Closes the water tank of a window cleaning robot. The user turns the robot over, opens the tank, fills it and closes it again, often with wet hands. Datum: mouth of the tank's neck, on its axis; depth runs into the tank.

- Neck: rigid plastic, 9 mm bore at the mouth, 9.2 mm at 10.5 mm depth.
- The mouth is level with the floor of a trough 1.5 mm deep and 14 mm wide, which runs from the neck to the robot's side. The underside's edge begins to round off 10.8 mm from the axis, and the robot's widest line is 15 mm from it. The trough's floor, being deeper, ends in that rounding 13.1 mm from the axis.
- Nothing may stand out below the underside or beyond the widest line.
- Tight against 1 kPa of water in every position.
- Water with a little cleaner, 0 to 40 °C.
- 100,000 a year.

A rigid neck and frequent opening call for a soft plug that seals by its own squeeze. Silicone keeps its spring in the cold and takes water and cleaner.

The stem is 9.6 mm across and 5 mm long, so it is 0.6 mm tight at the mouth and still over 0.5 mm where its end chamfer begins. It is hollow from the tank side, with a wall of about 1.9 mm, and gives way inward instead of needing a hard push. A 0.8 mm chamfer finds the bore.

The head is 13 mm across, which leaves 0.5 mm a side in the trough, and 1.5 mm thick, so it lies flush. From it a tab 7 mm wide runs along the trough and ends 14.5 mm from the axis. That is inside the robot's widest line, but the trough's floor reaches out to 13.1 mm, so a tab of full thickness would stand free only over its last 1.4 mm, too little for a wet fingertip. The tab's inner face is therefore cut back by 0.7 mm from 8 mm off the axis to its end. A nail that stands 1 to 2 mm past the fingertip goes in over the floor, 2.4 to 3.4 mm under the tab with the free end, and lifts the tab, still 0.8 mm thick there, until two fingers can grip it. Lifting stretches the cut's inner corner, which is rounded by 0.5 mm so that the silicone doesn't start to tear there.

The mould parts under the head, so no flash lies on the sealing band.

CAD program (FreeCAD, mm):

```python
"""Filler plug. Lies flush in its trough; its tab reaches out over the underside's round edge for a fingernail.

The neck's mouth is at Z = 17.5, with its axis on Z; +Z runs into the tank, and +Y along the trough to the robot's side.
"""

import FreeCAD as App
import Part
from FreeCAD import Vector
from math import radians, tan

BASE_Z = 16
DRAFT = 1
FILLER_BORE = 9
FILLER_Z = 17.5
PLUG_HEAD_D, PLUG_L, PLUG_TAB_L, PLUG_TAB_W = 13, 5, 11, 7
NAIL_Y, NAIL_GAP, NAIL_R = 8, 0.7, 0.5  # room for a nail under the tab: its start, height and corner radius


def tongue(length, width, z):
    """The outline of a strip from the origin along +Y, round at its far end."""
    r = width / 2
    a, b = Vector(-r, 0, z), Vector(r, 0, z)
    c, d = Vector(r, length, z), Vector(-r, length, z)
    end = Part.Arc(c, Vector(0, length + r, z), d)
    return Part.Wire([
        Part.makeLine(a, b),
        Part.makeLine(b, c),
        end.toShape(),
        Part.makeLine(d, a),
    ])


head = Part.makeCylinder(PLUG_HEAD_D / 2, FILLER_Z - BASE_Z, Vector(0, 0, BASE_Z))
tab = Part.Face(tongue(PLUG_TAB_L, PLUG_TAB_W, BASE_Z)).extrude(Vector(0, 0, FILLER_Z - BASE_Z))

stem = Part.makeCylinder((FILLER_BORE + 0.6) / 2, PLUG_L, Vector(0, 0, FILLER_Z))
top = [e for e in stem.Edges if abs(e.CenterOfMass.z - (FILLER_Z + PLUG_L)) < 1e-4]
stem = stem.makeChamfer(0.8, top)

plug = head.fuse(tab).removeSplitter().fuse(stem).removeSplitter()

core_r = (FILLER_BORE - 3.2) / 2
plug = plug.cut(Part.makeCone(core_r, core_r + PLUG_L * tan(radians(DRAFT)), PLUG_L, Vector(0, 0, FILLER_Z)))

# the nail goes in between the tab and the trough's floor
plug = plug.cut(Part.makeBox(PLUG_TAB_W + 1, PLUG_TAB_L, 2 * NAIL_GAP,
                             Vector(-(PLUG_TAB_W + 1) / 2, NAIL_Y, FILLER_Z - NAIL_GAP)))

# the corner that lifting the tab stretches
corner = Vector(0, NAIL_Y, FILLER_Z - NAIL_GAP)
plug = plug.makeFillet(NAIL_R, [e for e in plug.Edges if (e.CenterOfMass - corner).Length < 1e-3])

result = plug
Part.show(result)
```
